Copper bars that carry 16 A at 1 MHz, with up to 200 V between them, have to stand at least 25 mm above an earthed steel floor. Each of these supports bears about 0.1 kg and is held on its axis by an M4 screw at either end, one through the 1.5 mm floor and one through a bar 1.5 mm thick and at least 16 mm wide. A fan draws workshop air past, so dust and damp settle on the surface. The yearly need is 800.

PTFE has very low losses at 1 MHz and takes up no water, which suits a support between a live bar and earth. The load of 0.1 kg asks little of its strength.

The pillar is turned from bar, 16 mm in diameter and 32 mm long, so it does not stand out beside a 16 mm wide bar. Three grooves, 2 mm wide and 2 mm deep, lengthen the path over the dusty surface from 32 to 32 + 3 x 4 = 44 mm.

Each end has an M4 thread 10 mm deep. The grooves lie between 10 and 22 mm of height, so the full diameter surrounds both threads. The two tap drillings end almost 6 mm apart, and solid PTFE stays between the screws.

CAD program (build123d, mm):

```python
"""Bank pillar."""

from build123d import *

TURNED_EDGE = 0.3
PILLAR_D = 16
PILLAR_H = 32
PILLAR_GROOVE, PILLAR_GROOVES, PILLAR_THREAD = 2, (11, 16, 21), 10  # as wide as deep; heights of their middles
UP = (Align.CENTER, Align.CENTER, Align.MIN)
Z = Vector(0, 0, 1)


def rod(d, length, at, along):
    return Solid.make_cylinder(d / 2, length, Plane(at, z_dir=along))


def drilled(d, deep, at, along):
    """A hole of a 118 degree drill."""
    point = Solid.make_cone(d / 2, 0, 0.3 * d, Plane(Vector(at) + Vector(along).normalized() * deep, z_dir=along))
    return rod(d, deep, at, along).fuse(point)


def tapped(d, deep, at, along):
    """A blind coarse thread, with its tap drill three pitches deeper."""
    pitch = {3: 0.5, 4: 0.7}[d]
    return rod(d, deep, at, along).fuse(drilled(d - pitch, deep + 3 * pitch, at, along))


def ring(outside, bore, high):
    with BuildPart() as body:
        with BuildSketch():
            Circle(outside / 2)
            Circle(bore / 2, mode=Mode.SUBTRACT)
        extrude(amount=high)
    return body.part


with BuildPart() as pillar:
    Cylinder(PILLAR_D / 2, PILLAR_H, align=UP)
    chamfer(pillar.edges().filter_by(GeomType.CIRCLE), TURNED_EDGE)
    with Locations(*[(0, 0, z - PILLAR_GROOVE / 2) for z in PILLAR_GROOVES]):  # grooves lengthen the creepage path
        add(ring(PILLAR_D + 1, PILLAR_D - 2 * PILLAR_GROOVE, PILLAR_GROOVE), mode=Mode.SUBTRACT)
    add([tapped(4, PILLAR_THREAD, (0, 0, 0), Z), tapped(4, PILLAR_THREAD, (0, 0, PILLAR_H), -Z)], mode=Mode.SUBTRACT)

result = pillar.part
```
